- A screwdriver pushes this part, with up to 50 N, to swing a live spring leg aside; the blade must stay off the metal. The spring pushes it back.
- Datum: a point on the spring's post; z out along the push direction, x across toward the wire entry, y across the block from the shaft's centre.
- Shaft above z 4.5: x −0.2 to 2.8, 3.7 wide. Round walls bulge in: radius 1.75 about x −1.2, and 3.25 about x 5.8. A rib 0.6 wide at x 1.0 reaches in to y 1.35.
- Below z 4.5: x 1.3 to 2.8, 3.1 wide, with the 3.25 wall still bulging in, then a wider room from z 2.1 down.
- Spring: a hollow bend of radius 1.2 about (3.1, −0.6). To open it, this part needs 2.3 of travel from flush with the housing face.
- Housing face: z 8.0 at x 0, rising 20° toward +x.
- It goes in from outside along z and must then stay in for good, be flame-retardant (V-0), and come to 3,000,000 a year.

With only 0.1 of play in the shaft, the plastic must be stiff and must not swell, so it is moulded in PBT-GF30 V0.

The head is hollowed on both sides to pass the round walls. Its underside is at 6.8, so it lands on the ledge at 4.5 after 2.3 of travel. The top is cut at 20° to lie flush, with a groove and a dimple that hold the blade. A keyway 0.8 × 0.5 clears the rib.

Below the head are two prongs 0.8 thick with a gap of 1.3. They spring together on the way in, and then their 0.4 barbs overlap the shaft's edge by 0.3 a side. The barbs sit 0.2 below that edge with the nose still 0.1 short of the closed spring, and 0.3 below when it meets the spring, so the button never holds the clamp open. The other 2.2 of the travel swings the leg.

The prongs end in a 22° wedge with a 0.3 nose radius, which fits the spring's bend and slides on the leg. The mould opens across the head, along x, so prongs and barbs draw straight. The keyway, groove and dimple do not: they need a slide that draws along z, off the top of the head.

The model, in CadQuery:

```python
"""Button."""

import math
import cadquery as cq

PLAY = 0.1
LEAN = 25
PUSH = 45  # the push direction's lean from upright; LEAN is the housing face's, from level
TOP_FACE, GROOVE_X = 7.5, 4.1  # the top face's distance from the datum, and the groove's place along that face
HEAD_X, HEAD_W, HEAD_UNDER = (-0.1, 2.7), 3.5, 6.8
STEM_IN, STEM_W, PRONG_T, BARB, ROOF = 1.4, 2.9, 0.8, 0.4, 2.1
NOSE_Z = -1.05
NOSE_R = 0.3
NOSE_ANGLE = 22
LIFT = 0.2  # free travel above flush, so that the button never holds the clamp open
KEY_X, KEY_W, KEY_D = 1.0, 0.8, 0.5
PORT_X = -1.2
PORT_D = 2.1
PORT_WEB = 0.7
MOUTH_X = 5.8
MOUTH_L = 4.9
MOUTH_WEB = 0.8
REACH = 12


def tan(angle):
    return math.tan(math.radians(angle))


def both_sides(points):
    return points + [(-y, z) for y, z in reversed(points)]


gap, tip = STEM_W / 2 - PRONG_T, NOSE_Z - NOSE_R / tan(NOSE_ANGLE / 2)

# the head, below its sloping top face
below_top = (
    cq.Workplane("XY")
    .box(2 * REACH, 2 * REACH, TOP_FACE, centered=(True, True, False))
    .rotate((0, 0, 0), (0, 1, 0), LEAN - PUSH)
)
head = (
    cq.Workplane("XY", origin=((HEAD_X[0] + HEAD_X[1]) / 2, 0, HEAD_UNDER))
    .rect(HEAD_X[1] - HEAD_X[0], HEAD_W)
    .extrude(3)
    .intersect(below_top)
)

# two prongs with a barb each
stem = (
    cq.Workplane("YZ", origin=(STEM_IN, 0, 0))
    .polyline(both_sides([
        (STEM_W / 2, HEAD_UNDER), (STEM_W / 2, ROOF - LIFT), (STEM_W / 2 + BARB, ROOF - LIFT),
        (STEM_W / 2 + BARB, NOSE_Z + 0.8), (STEM_W / 2, NOSE_Z - NOSE_R), (STEM_W / 2, tip),
    ]))
    .close()
    .extrude(HEAD_X[1] - STEM_IN)
)
slot = (
    cq.Workplane("XY", origin=(0, 0, tip))
    .rect(2 * REACH, 2 * gap)
    .extrude(HEAD_UNDER - tip)
    .edges("|X and >Z")
    .fillet(0.4)
)

# the nose
nose = (
    cq.Workplane("XZ")
    .polyline([(HEAD_X[1], REACH), (HEAD_X[1], tip), (HEAD_X[1] - (REACH - tip) * tan(NOSE_ANGLE), REACH)])
    .close()
    .extrude(HEAD_W, both=True)
    .edges("|Y")
    .edges("<Z")
    .fillet(NOSE_R)
)

# hollowed toward the test port and the wire entry
hollows = (
    cq.Workplane("XY")
    .moveTo(PORT_X, 0)
    .circle(PORT_D / 2 + PORT_WEB + PLAY)
    .moveTo(MOUTH_X, 0)
    .circle(MOUTH_L / 2 + MOUTH_WEB + PLAY)
    .extrude(REACH, both=True)
)

# screwdriver groove and dimple
groove = (
    cq.Workplane("XZ", origin=(GROOVE_X, 0, TOP_FACE + 0.45))
    .circle(0.75)
    .extrude(HEAD_W, both=True)
    .rotate((0, 0, 0), (0, 1, 0), LEAN - PUSH)
)
dimple = (
    cq.Workplane("XY", origin=(GROOVE_X, 0, TOP_FACE + 0.45))
    .sphere(0.9)
    .rotate((0, 0, 0), (0, 1, 0), LEAN - PUSH)
)

key = cq.Workplane("XY", origin=(KEY_X, HEAD_W / 2, 0)).box(KEY_W, 2 * KEY_D, 2 * REACH)

result = (
    head.union(stem)
    .cut(slot)
    .intersect(nose)
    .cut(hollows)
    .cut(groove)
    .cut(dimple)
    .cut(key)
)
```
